This is the removable upper cover of the drone's nose. It keeps sun and spray off the electronics and must come off without tools.

Datum: the centreline, above the front frame's middle, at the height of the seam with the lower cover; y is forward, z up. The seam runs across at y = 233 out to x = 61, then back through x = 191, y = 165 to x = 199, y = 139. These are outside faces; the lower cover's wall is 2.2 mm thick. Behind, the tank's front face stands at y = -20 out to x = 67 and slants back to x = 196, y = -105.

The electronics reach z = 44 within x = 110. Two positioning antennas, 24 mm across, reach z = 65 at x = 158, y = 10 on each side, and must see the sky. The frame offers an upright rib each side with its inner face at x = 132, y = 18, and a free lower edge at z = -23. The rib is 14 mm high and slopes with the frame, 6.5° down toward the nose. Two nubs on its inner face, with 22.6 mm between them, keep a catch from sliding along it. Rotor wash and vibration tug at the hood. 1,000 a year.

The antennas rule out metal over them, and the shape is large, thin and visible. PC-ABS, injection moulded with a 2.2 mm wall, is tough and lets the signals through.

The roof slopes from a raised middle down to the sides. Two local humps, with their tops at z = 77, clear the antennas, so the whole roof needn't be higher there. The back wall follows the tank's face and leaves a gap of some millimetres.

Two legs hang from the roof, and each hooks under a frame rib with a 0.8 mm barb. Each leg is more than 70 mm long, so 0.8 mm of bending hardly strains it as the hood snaps on. The barbs' upper faces are flat, without a ramp, so release by hand is to be tested. Small ribs stiffen the legs. Each notch needs a slide in the mould.

Sideways play could free one barb, so two tabs at the rim reach down inside the lower cover and keep the hood centred.

The model, in CadQuery:

```python
"""Nose hood. The origin is the aircraft's; the brief's datum lies at (0, 316, 658), with the axes the same way round."""

import math
import cadquery as cq

NOSE_AT = (0, 316, 604)  # middle of the front truss
TRUSS_PITCH = 6.5
PLATE_GAP = 66
PLATE_T = 14
PLATE_IN, PLATE_OUT = PLATE_GAP / 2, PLATE_GAP / 2 + PLATE_T
COVER_WALL = 2.2
NOSE_SEAM = 658
NOSE_ROOF = [(560, 63, 694, 656), (432, 66, 733, 681), (304, 69, 758, 685), (190, 71, 769, 678)]  # y, half width and height of the crown, height of the eave
NOSE_SIDES = [
    [(199, 0, 658), (199, 100, 658), (200, 0, 620)], [(199, 0, 661), (199, 100, 661), (189, 0, 686)],
    [(0, 549, 658), (60, 549, 658), (0, 538, 701)], [(61, 549, 658), (191, 481, 658), (63, 537, 701)], [(191, 481, 658), (199, 455, 658), (181, 476, 684)]]
NOSE_BACK = [[(0, 301, 620), (60, 301, 620), (0, 305, 758)], [(68, 301, 620), (200, 214, 620), (69, 305, 758)]]
NOSE_SCOOP = [[(140, 300, 703), (140, 400, 699), (195, 300, 680)], [(138, 200, 706), (138, 340, 703), (124, 340, 725)], [(138, 345, 703), (196, 405, 678), (124, 352, 725)]]
HUMP_AT, HUMP_D, HUMP_TOP = (159, 323), 33, 735
NOSE_PLAQUE = [(43, 295), (28, 332)]
PLAQUE_R = 5  # front corners
NOSE_RIM = [(150, 622), (274, 634), (284, NOSE_SEAM), (620, NOSE_SEAM), (620, 400), (150, 400)]  # y, z: what lies below the hood
CATCH_X = 132
CATCH_BARB = 0.8
NOSE_CATCH_Y = 14
NOSE_TAB = (196.5, 430, NOSE_SEAM, 1.3)
DRAFT = 0.5
FRONT = cq.Location(NOSE_AT, (1, 0, 0), -TRUSS_PITCH)


def both(points):
    """The points, and back along their mirror image in x."""
    return [*points, *((-p[0], *p[1:]) for p in reversed(points))]


def drafted(w, h, x, y, z0, z1):
    """An upright bar, w by h at z0, that widens towards its root at z1."""
    grown = 2 * (z1 - z0) * math.tan(math.radians(DRAFT))
    return cq.Workplane("XY", origin=(x, y, z1)).rect(w + grown, h + grown).extrude(z0 - z1, taper=DRAFT)


def trim(body, facets, inside, inset=0, sides=(1, -1)):
    """Cuts away what lies beyond each facet, on both sides of the aircraft."""
    for facet in facets:
        for side in sides:
            a, b, c = (cq.Vector(side * x, y, z) for x, y, z in facet)
            out = (b - a).cross(c - a).normalized()
            if out.dot(a - cq.Vector(side * inside[0], *inside[1:])) < 0:
                out = out * -1
            if side == sides[0] or abs(out.x) > 1e-6:
                beyond = cq.Workplane(cq.Plane(origin=a - out * inset, normal=out)).rect(3000, 3000).extrude(2000)
                body = body.cut(beyond)
    return body


def faceted(facets, inside, inset=0, sides=(1, -1), size=(600, 900, 700)):
    """A convex body within its facets."""
    return trim(cq.Workplane("XY").box(*size).translate(inside), facets, inside, inset, sides)


def roof(rows, inset):
    """A crown between two slopes, lofted along the aircraft."""
    eave, base = 206, 440
    sections = []
    for y, crown, high, low in rows:
        points = both([(eave, base), (eave, low - 1.1 * inset), (crown, high - 1.1 * inset)])
        sections.append(cq.Wire.makePolygon([cq.Vector(x, y, z) for x, z in points], close=True))
    return cq.Workplane(obj=cq.Solid.makeLoft(sections))


def roof_patch(points, inset):
    """The upright prism of a raised field of a roof."""
    patch = cq.Workplane("XY", origin=(0, 0, 450)).polyline(points).close()
    if inset:
        patch = patch.offset2D(-inset, "intersection")
    return patch.extrude(350).edges("|Z and >Y").fillet(PLAQUE_R - inset)


def nose_body(inset=0):
    body = roof(NOSE_ROOF, inset)
    body = body.union(roof_patch(both(NOSE_PLAQUE), inset).intersect(roof(NOSE_ROOF, inset - 1.2)))
    body = trim(body, NOSE_SIDES, (0, 400, 680), inset)
    scoop = faceted(NOSE_SCOOP, (180, 300, 740), -inset, sides=(1,))
    body = body.cut(scoop).cut(scoop.mirror("YZ"))
    r, top = HUMP_D / 2 - inset, HUMP_TOP - inset
    hump = cq.Workplane(obj=cq.Solid.makeCone(r + 13, r, 60)).faces(">Z").edges().fillet(4 - inset)
    for side in (1, -1):
        body = body.union(hump.translate((side * HUMP_AT[0], HUMP_AT[1], top - 60)))
    return body.cut(faceted(NOSE_BACK, (0, 100, 650), -inset))


def hood_legs(frame, y, top):
    """Two sprung legs, each notched to catch on a rib of the upper truss plate"""
    _, at_y, at_z = (frame * cq.Location((CATCH_X, y, PLATE_IN))).toTuple()[0]
    legs = drafted(2.2, 20, CATCH_X - 1.1 + CATCH_BARB, at_y, at_z - 7, top)
    for dy in (-7, 7):  # ribs
        legs = legs.union(drafted(5, 1.4, CATCH_X - 3, at_y + dy, at_z - 4, top))
    notch = (
        cq.Workplane(cq.Plane(frame))
        .workplane(offset=PLATE_IN - 0.05)
        .center(CATCH_X + 10, y)
        .rect(20, 40)
        .extrude(PLATE_OUT - PLATE_IN + 0.05)
    )
    lead = (
        cq.Workplane("XZ", origin=(0, at_y, 0))
        .polyline([(CATCH_X - 0.7, at_z - 8), (CATCH_X + 2, at_z - 8), (CATCH_X + 2, at_z + 1)])
        .close()
        .extrude(20, both=True)
    )
    return legs.cut(notch).cut(lead).mirror("YZ", union=True)


def hood_tabs(x, y, seam, lead):
    """Two ribs reach into the chin, so that the hood can't shift off one of its catches."""
    relief = (
        cq.Workplane("XZ", origin=(0, y, 0))
        .polyline([(x - lead, seam - 9), (x + 10, seam - 9), (x + 10, seam), (x, seam)])
        .close()
        .extrude(5, both=True)
    )
    return drafted(14, 1.6, x - 1, y, seam - 8, seam + 70).cut(relief).mirror("YZ", union=True)


inner = nose_body(COVER_WALL)
below = cq.Workplane("YZ").polyline(NOSE_RIM).close().extrude(300, both=True)

hood = (
    nose_body()
    .cut(inner)
    .cut(below)
    .union(hood_legs(FRONT, NOSE_CATCH_Y, 740).intersect(inner))
    .union(hood_tabs(*NOSE_TAB).intersect(inner))
)

result = hood
```
